Design the robot link between roll joint and wrist. Origin: wrist centre; x toward the elbow, y across, z up, mm.

- Roll reducer: face at x 246, spigot 28; eight M3 threads and two 3 mm dowels on a 36 circle. Its screws are driven from the wrist end.
- Wrist: 52 wide, radius 40, swings ±125° about y; its nose is 70 across.
- Wrist reducer, +y side: 67 across, 50 pilot, seat at y 34.5, eight M3 on 60.
- Wrist bearing, −y side: 65 × 7, shoulder at y −34, in line with the reducer.
- Shaft seals, 4 wide, on the wrist's side of both: 50 across at the reducer, 60 at the bearing.
- Motor plate: seat at y 42.5, motor at x 135, 40 square, 85 long; the plate slides along x.
- Both sides open for service, within y ±65.
- On top near x 158: an M14 tool socket and two M10 air outlets.
- Leads enter through the roll axis, in a guide tube with a 23 mm collar pressed into this link and a 2 mm rim between link and spigot. They need a clamp near x 107.

Worst load: 210 N, 200 mm ahead of the wrist. Washed with jets outside. 800 a year.

At the rear face the load gives 210 × 0.446 = 94 N m. The top and bottom walls, of about 4 mm or more, 96 wide and about 85 apart, see 94/0.085/384 = 3 MPa from it. The open sides take no shear, so each of these walls also bends under half the load, over about 160 mm between the end walls: 105 × 80/(96 × 4²/6) = 33 MPa. Together that is 36 MPa, and A356 yields at about 80 even as cast. Access decides the shape instead.

Both sides are open under covers, and one core forms the hollow and the wrist's fork. That means sand casting in A356, then milling from five sides. Reducer and bearing seats are bored in line, and the fork's faces leave 1 mm beside the wrist.

The rear wall is 9 mm thick. Its worst screw carries 4 × 94/(8 × 0.036) = 1.3 kN. To drive these screws straight, I put a 42 mm hole in the wall behind the wrist; the circle over the heads is 41.5. A cap closes it later.

Two rails carry the motor plate. On the other side a bar, 9 by 7.5 mm, braces the opening and holds the lead clamp. A raised pad gives the socket and the air outlets a flat face to seal on.

The part in CadQuery (millimetres):

```python
"""Forearm. x = 0 lies over the elbow axis J3, so the wrist centre is at x -335: add 335 for the brief's x.
J4 is the roll joint and J5 the wrist; the near side is -y."""

import math
import cadquery as cq

FOREARM = 335  # J3 to the wrist centre
WALL = 4.0  # links
STOCK = 1.5  # left on cast faces for the mill
RIM = 5.5  # gasket land
LUG = 5.5  # radius of the boss round a cover bolt
TIGHT = 0.015  # an N7 seat is this much under its bearing
PIN_FIT = 0.02  # a dowel's hole is reamed so much under on its tight side and over on its loose side
LEAD = 0.5  # lead-in chamfer of seats
PITCH = {3: 0.5, 4: 0.7, 5: 0.8, 6: 1.0, 8: 1.25, 10: 1.0, 12: 1.0, 14: 1.0, 16: 1.5}  # from M10 on, fine threads
CLEAR = {3: 3.4, 4: 4.5, 5: 5.5, 6: 6.6, 8: 9.0}
X, Y, Z = cq.Vector(1, 0, 0), cq.Vector(0, 1, 0), cq.Vector(0, 0, 1)

# J4 reducer
R4_SPIGOT_D, R4_SPIGOT = 28, 2
R4_OUTPUT = (36, 8)  # output: circle, count
R4_DOWEL = 3
# J5 reducer
R5_OD = 67
R5_BOSS = 8.5
R5_BOLTS = (60, 8, 3)  # housing: circle, count, thread

J4_FACE = -89
NOSE_R = 42.5
FORE_HIGH = 44
FORE_HALF = 48
FORE_BOLTS = [(-FOREARM - 37, 0), *[(x, s * z) for x, z in ((-FOREARM, 37), (-216, 38), (-98, 38)) for s in (-1, 1)]]
FORE_WALL = 9  # rear wall, on the J4 output
WRIST_GAP, RING_GAP, WRIST_SWING = 27, 37, 125  # half widths between the bosses and between the cheeks
J5_MOTOR_Y, RAIL_Z = 42.5, 22
J5_BEARING, J5_SEAL, J5_DRIVE_SEAL = (50, 65, 7), (50, 60, 4), (40, 50, 4)
RIB_X, RIB_Y, RIB_T = -228, 45, 6  # braces the open near side and carries the clip that ends the J4 twist
ACCESS_X, ACCESS = -273, (42, 7)  # capped hole behind the wrist, through which a straight driver reaches the J4 output screws
PAD_X, PAD_Y, PAD_TOP = -177, 16, 47  # tool socket and air outlets, so far forward that an angled plug 25 high clears the upper arm in every pose
TOOL_SOCKET, AIR_OUTLETS = (PAD_X - 19, PAD_Y), [(PAD_X + 17, PAD_Y), (PAD_X, PAD_Y)]
WRIST_R = 40
WRIST_HALF = 26
BELT_PITCH = 3
BELT5 = (30, 36, 123, 6)


def pitch_radius(teeth):
    return teeth * BELT_PITCH / (2 * math.pi)


def centres(belt):
    """The distance between the pulleys at which this belt is taut."""
    b = belt[2] * BELT_PITCH - math.pi * (pitch_radius(belt[0]) + pitch_radius(belt[1]))
    return (b + math.sqrt(b * b - 8 * (pitch_radius(belt[0]) - pitch_radius(belt[1])) ** 2)) / 4


def polar(r, degrees):
    return r * math.cos(math.radians(degrees)), r * math.sin(math.radians(degrees))


def circle(d, count, start=None):
    """Points on a bolt circle; half a step off the first axis unless a start is given."""
    return [polar(d / 2, (180 / count if start is None else start) + 360 * k / count) for k in range(count)]


def facing(at, way):
    """A plane at a point that looks along an axis."""
    return cq.Plane(origin=at, xDir=Y if abs(way.x) > 0.9 else X, normal=way)


J5_MOTOR_X = -FOREARM + centres(BELT5)
J5_PLATE_SCREWS = [(J5_MOTOR_X + x, z) for x in (-40, 20) for z in (-28, 28)]
FORE_CLIP = (RIB_X, -14.5)


def hull(circles, y, grow=0.0):
    """The outline in x and z, at y, that runs round these circles (u, v, r), which stand in anticlockwise order."""
    rings = [(u, v, r + grow) for u, v, r in circles]
    turns = [
        math.atan2(b[1] - a[1], b[0] - a[0]) - math.acos((a[2] - b[2]) / math.hypot(b[0] - a[0], b[1] - a[1]))
        for a, b in zip(rings, rings[1:] + rings[:1])
    ]

    def on(ring, t):
        return ring[0] + ring[2] * math.cos(t), ring[1] + ring[2] * math.sin(t)

    outline = cq.Workplane("XZ", origin=(0, y, 0)).moveTo(*on(rings[0], turns[-1]))
    for k, ring in enumerate(rings):
        if k:
            outline = outline.lineTo(*on(ring, turns[k - 1]))
        sweep_angle = (turns[k] - turns[k - 1]) % (2 * math.pi)
        outline = outline.threePointArc(on(ring, turns[k] - sweep_angle / 2), on(ring, turns[k]))
    return outline.close()


def oblong(u0, u1, v0, v1, r):
    """The corner circles of a rounded rectangle."""
    return [(u0 + r, v0 + r, r), (u1 - r, v0 + r, r), (u1 - r, v1 - r, r), (u0 + r, v1 - r, r)]


def slab(circles, y0, y1, grow=0.0):
    """An outline in x and z, extruded from y0 to y1."""
    return hull(circles, y0, grow).extrude(y0 - y1)


def rods(points, way, d, length):
    """Round bosses or holes that start at these points and run along way."""
    return cq.Workplane().newObject([cq.Solid.makeCylinder(d / 2, length, cq.Vector(p), way) for p in points])


def revolved(profile, points, way):
    """Bodies of revolution about way, from their half section (r, z)."""
    shape = cq.Workplane("XZ").polyline(profile).close().revolve(360, (0, 0, 0), (0, 1, 0)).val()
    return cq.Workplane().newObject([shape.moved(cq.Location(facing(p, way))) for p in points])


def flat(at, way, w, h, r=0, over=STOCK + 2):
    """A milled face, w by h round at; r is the corner radius, where it is a pocket."""
    area = cq.Workplane(facing(at, way))
    if r:
        return area.placeSketch(cq.Sketch().rect(w, h).vertices().fillet(r)).extrude(over)
    return area.rect(w, h).extrude(over)


def seat(at, way, d, depth, fit=False, over=0.5):
    """Round pockets with a flat floor. A fit is H7 and has a lead-in."""
    r = d / 2
    mouth = [(r, -LEAD), (r + LEAD, 0), (r + LEAD, 0.01), (0, 0.01)] if fit else [(r, over), (0, over)]
    return revolved([(0, -depth), (r, -depth), *mouth], at, way)


def drill(at, way, d, depth, angle=140):
    """Drilled holes, full size to depth."""
    r = d / 2
    return revolved([(0, -depth - r / math.tan(math.radians(angle / 2))), (r, -depth), (r, 0.2), (0, 0.2)], at, way)


def tap(at, way, m, depth, through=False, angle=140):
    """Tapped holes: full thread to depth and drilled two pitches deeper, or through a wall of that depth."""
    r = round(m - PITCH[m] + 0.01, 1) / 2
    drilled = depth + (0.3 if through else 2 * PITCH[m])
    if through:
        end = [(0, -drilled), (m / 2, -drilled)]
    else:
        end = [(0, -drilled - r / math.tan(math.radians(angle / 2))), (r, -drilled), (r, -depth), (m / 2, -depth)]
    return revolved([*end, (m / 2, 0.2), (0, 0.2)], at, way)


def zero_mark(at, way):
    """A dimple, drilled in a jig from the joint's bore. At the joint's zero it stands in line with its partner on the next link"""
    return drill([cq.Vector(at) + way * 0.3], way, 2, 0.8, angle=118)


def on_side(points, y):
    return [(p[0], y, p[1]) for p in points]


def on_level(points, z):
    return [(p[0], p[1], z) for p in points]


def on_end(points, x):
    return [(x, p[0], p[1]) for p in points]


def about(centre, points):
    return [(centre[0] + u, centre[1] + v) for u, v in points]


TUBE_RIM = 2  # a guide tube's rim is shut in between its link and the reducer's spigot
J4_RECESS = R4_SPIGOT + TUBE_RIM + 0.1


def fore_circles(rear, high=FORE_HIGH, nose=NOSE_R):
    """The side outline: round at the wrist, full height from the middle to the rear."""
    lower = [(-230, 39.8 - high, 39.5), (rear - 7, 7 - high, 7)]
    return [(-FOREARM, 0, nose), *lower, *[(x, -z, r) for x, z, r in lower[::-1]]]


def wrist_gap(grow=0.0):
    """What the wrist and its ring swing through, between the cheeks."""
    along, back = polar(90, 180 - WRIST_SWING), (RING_GAP + 0.5) / math.sin(math.radians(180 - WRIST_SWING)) + 1.2 * grow
    gap = (
        cq.Workplane("XZ", origin=(-FOREARM, 0, 0))
        .polyline([(back, 0), (back + along[0], along[1]), (-60, along[1]), (-60, -along[1]), (back + along[0], -along[1])])
        .close()
        .extrude(RING_GAP + grow, both=True)
    )
    if not grow:
        for s in (-1, 1):
            gap = gap.cut(rods([(-FOREARM, s * (WRIST_GAP - STOCK), 0)], Y * s, 2 * WRIST_R, 14))
    return gap


def forearm_form():
    out = FORE_HALF + STOCK
    rows = [(out, 0, 0), (30, 1.4, 0.4)]
    levels = [(-y, high, nose) for y, high, nose in rows] + [(0, 2.2, 0.95)] + rows[::-1]
    form = cq.Solid.makeLoft(
        [hull(fore_circles(J4_FACE + 1 + nose, FORE_HIGH + high, NOSE_R + nose), y).val() for y, high, nose in levels], True
    )
    pad = cq.Solid.makeLoft(
        [hull(oblong(PAD_X - 31, PAD_X + 28, 30, PAD_TOP + 1, 4), y, grow).val() for y, grow in ((0, 0.6), (PAD_Y + 12, 0))], True
    )  # pad of the tool socket
    return cq.Workplane(obj=form).union(cq.Workplane(obj=pad))


def forearm_room():
    room = (
        slab(fore_circles(J4_FACE - FORE_WALL - STOCK + 3.5), -FORE_HALF + 6, FORE_HALF - 6, -3.5)
        .union(slab(fore_circles(J4_FACE - FORE_WALL - STOCK + RIM), -FORE_HALF - 8, FORE_HALF + 8, -RIM))
        .cut(wrist_gap(WALL))
    )
    for s in (-1, 1):
        room = (
            room.cut(rods(on_side(FORE_BOLTS[3:], s * (FORE_HALF - 13)), Y * s, 2 * LUG, 30))
            .cut(rods([(-FOREARM, s * WRIST_GAP, 0)], Y * s, 2 * NOSE_R, 40))
            .cut(slab(oblong(J5_MOTOR_X - 48, J5_MOTOR_X + 28, *sorted((s * RAIL_Z, s * 50)), 3), J5_MOTOR_Y - 7, J5_MOTOR_Y + STOCK))  # rails of the J5 motor plate
        )
    return (
        room.cut(slab(oblong(RIB_X - 4.5, RIB_X + 4.5, -50, 50, 2), -RIB_Y - STOCK, RIB_T - RIB_Y))
        .cut(rods([(ACCESS_X + ACCESS[1], 0, 0)], -X, ACCESS[0] + 2 * WALL, 24))
        .union(rods([(ACCESS_X + ACCESS[1] + 2, 0, 0)], -X, ACCESS[0] - 2 * STOCK, 30))
        .cut(rods(on_level([TOOL_SOCKET, *AIR_OUTLETS], 50), -Z, 21, 12))
        .union(rods([(J4_FACE + 9, 0, 0)], -X, R4_SPIGOT_D - 9, 25))
        .union(rods([(-FOREARM, WRIST_GAP - 4, 0)], Y, J5_DRIVE_SEAL[1] - 2 * STOCK, 20))
        .union(rods([(-FOREARM, WRIST_HALF + R5_BOSS + STOCK, 0)], Y, R5_OD - 2 * STOCK, 22))
        .union(rods([(-FOREARM, 4 - WRIST_GAP, 0)], -Y, J5_SEAL[1] - 7, 20))
        .union(rods([(-FOREARM, -35, 0)], -Y, J5_BEARING[1] - 2 * STOCK, 21))
    )


TUBE4 = (17.5, 15, 23)  # J4 guide tube: outside, bore, collar
WRIST_AXIS = (-FOREARM, 0)
J5_SEAT, J5_SHOULDER = WRIST_HALF + R5_BOSS, 34
FOREARM_MARKS = [zero_mark((J4_FACE - 4, 0, FORE_HIGH + 2), Z), zero_mark((-FOREARM, WRIST_GAP + 4, WRIST_R), Z)]
FOREARM_CUTS = [
    *[cut for s in (1, -1) for cut in (flat((-232, s * FORE_HALF, 0), Y * s, 300, 100), tap(on_side(FORE_BOLTS, s * FORE_HALF), Y * s, 4, 7.6))],
    seat(on_side([WRIST_AXIS], FORE_HALF), Y, R5_OD + 0.4, FORE_HALF - J5_SEAT),
    seat(on_side([WRIST_AXIS], J5_SEAT), Y, J5_DRIVE_SEAL[1], J5_SEAT - WRIST_GAP + 2, fit=True),  # for the seal and the reducer's pilot
    tap(on_side(about(WRIST_AXIS, circle(*R5_BOLTS[:2])), J5_SEAT), Y, R5_BOLTS[2], 4.8),
    flat((J5_MOTOR_X - 10, J5_MOTOR_Y, 0), Y, 82, 66, r=5, over=8),
    tap(on_side(J5_PLATE_SCREWS, J5_MOTOR_Y), Y, 3, 7, through=True),
    flat((J4_FACE - FORE_WALL - 8, -24, 0), Y, 16, 62, r=7.94, over=80),  # seat of the J4 output screws
    seat(on_side([WRIST_AXIS], -FORE_HALF), -Y, J5_BEARING[1] - TIGHT, FORE_HALF - J5_SHOULDER, fit=True),
    seat(on_side([WRIST_AXIS], -J5_SHOULDER), -Y, J5_SEAL[1], J5_SEAL[2] + 1, fit=True),
    seat(on_side([WRIST_AXIS], -J5_SHOULDER), -Y, J5_SEAL[1] - 4, J5_SHOULDER - WRIST_GAP + 2),
    rods(on_side([WRIST_AXIS], WRIST_GAP), -Y, 2 * WRIST_R + 4, 2 * WRIST_GAP),  # the two inner faces of the fork, cut by a disc that enters through the bore
    seat(on_side([FORE_CLIP], -RIB_Y), -Y, 12, 0, over=3),
    drill(on_side([FORE_CLIP], -RIB_Y), -Y, CLEAR[3], RIB_T + 0.5),
    drill([(ACCESS_X - 20, 0, 0)], -X, ACCESS[0], 21 + ACCESS[1], angle=180),
    flat((J4_FACE, 0, 0), X, 110, 100),
    seat([(J4_FACE, 0, 0)], X, R4_SPIGOT_D, J4_RECESS, fit=True),
    seat([(J4_FACE - J4_RECESS, 0, 0)], X, TUBE4[2], FORE_WALL - 1, fit=True),
    drill(on_end(circle(R4_OUTPUT[0], 2, 0), J4_FACE), X, R4_DOWEL + PIN_FIT, 4.5),
    drill(on_end(circle(*R4_OUTPUT), J4_FACE), X, CLEAR[3], FORE_WALL + 2),
    flat((PAD_X - 2, PAD_Y - 2, PAD_TOP), Z, 70, 36),
    tap(on_level([TOOL_SOCKET], PAD_TOP), Z, 14, 10, through=True),
    tap(on_level(AIR_OUTLETS, PAD_TOP), Z, 10, 10, through=True),
]

# A casting, less its core, with its features cut in order.
result = forearm_form().cut(wrist_gap()).cut(forearm_room())
for feature in [*FOREARM_CUTS, *FOREARM_MARKS]:
    result = result.cut(feature)
```
